Each battery box of a rail cart slides out sideways between two upright walls under the deck. This part is one such wall. Dimensions run outward from the face of the cart's long beam and down from the deck's underside.

- Welded to the deck, to the beam's web (180 high) and to an edge angle. The angle's upright has its inner face at 246. Its flange lies with the top at 81 down, reaches in to 206, and has a 5 mm inside bend.
- Carries a slide rail 60 high, centred 222 down, on three M6 bolts at 28, 108 and 188 out.
- Skirt posts below the edge angle reach in to 208.
- Half of a 69 kg box hangs on the rail. Drawn out, its centre is about 405 from the beam.
- Painted with the frame; 200 a year.

The rail wants a flat wall in line with its pull, and the frame above offers three faces to weld to. One laser-cut plate of 6 mm S235 does both jobs, with no bends.

The head runs 246 mm out to the edge angle's upright and drops behind it. Its lower corner is cut off 5 x 5 to clear the angle's bend, and it rests on the flange. Then the plate steps back to 205, which clears the flange's toe by 1 mm and the skirt posts by 3. The foot ends at 317 down, 65 mm below the rail's lower edge, with one corner rounded.

With the box out, half its weight acts about 300 mm from the middle of the hanging plate: 340 N x 0.3 m = 102 N m. Over a section 205 x 6 that is 2.4 MPa, so strength does not set the thickness. The three holes are 6.6 mm.

The part in build123d (millimetres):

```python
"""Bulkhead. Carries the rail of a battery slide."""

from build123d import *

DECK_W = 1200
DECK_T = 8
HEIGHT = 420
OVERHANG = 12
UNDER = HEIGHT - DECK_T
SIDE_X = DECK_W / 2 - OVERHANG
EDGE_H, EDGE_FLANGE, EDGE_T = 86, 45, 5
EDGE_Z = UNDER - EDGE_H
BEAM_X = 337
RIB_STEP_X = SIDE_X - EDGE_FLANGE - 1
BULKHEAD_T, BULKHEAD_Z = 6, 95
CLEAR = {3: 3.4, 4: 4.5, 5: 5.5, 6: 6.6, 8: 9, 10: 11, 12: 13}
BATTERY_SLIDE = (450, 270, 60, 19, 8, 6, (41, 121, 201), (10, 190))
BOX_SLIDE_X = 566
BOX_SLIDE_Z = 190


def outline(*corners, plane=Plane.XY):
    """A sketch through corners (u, v) or (u, v, radius)."""
    with BuildSketch() as sketch:
        Polygon(*[c[:2] for c in corners], align=None)
        for corner in corners:
            if len(corner) == 3:
                fillet(sketch.vertices().sort_by_distance((*corner[:2], 0))[0], corner[2])
    face = sketch.face()
    return plane * (face if face.normal_at().Z > 0 else -face)


RIB_PLANE = Plane(origin=(-BEAM_X, -UNDER, 0))  # ribs are dimensioned from the cart's middle and the floor
RIB_HEAD = ((BEAM_X, UNDER), (SIDE_X - EDGE_T, UNDER), (SIDE_X - EDGE_T, EDGE_Z + 2 * EDGE_T), (SIDE_X - 2 * EDGE_T, EDGE_Z + EDGE_T),
            (RIB_STEP_X, EDGE_Z + EDGE_T))
d = CLEAR[6]
holes = [(BOX_SLIDE_X - back, BOX_SLIDE_Z) for back in BATTERY_SLIDE[6]]

with BuildPart() as part:
    extrude(outline(*RIB_HEAD, (RIB_STEP_X, BULKHEAD_Z), (BEAM_X, BULKHEAD_Z, 15), plane=RIB_PLANE), amount=BULKHEAD_T / 2, both=True)
    with Locations(RIB_PLANE):
        with Locations(*holes):
            Hole(d / 2)

result = part.part
```
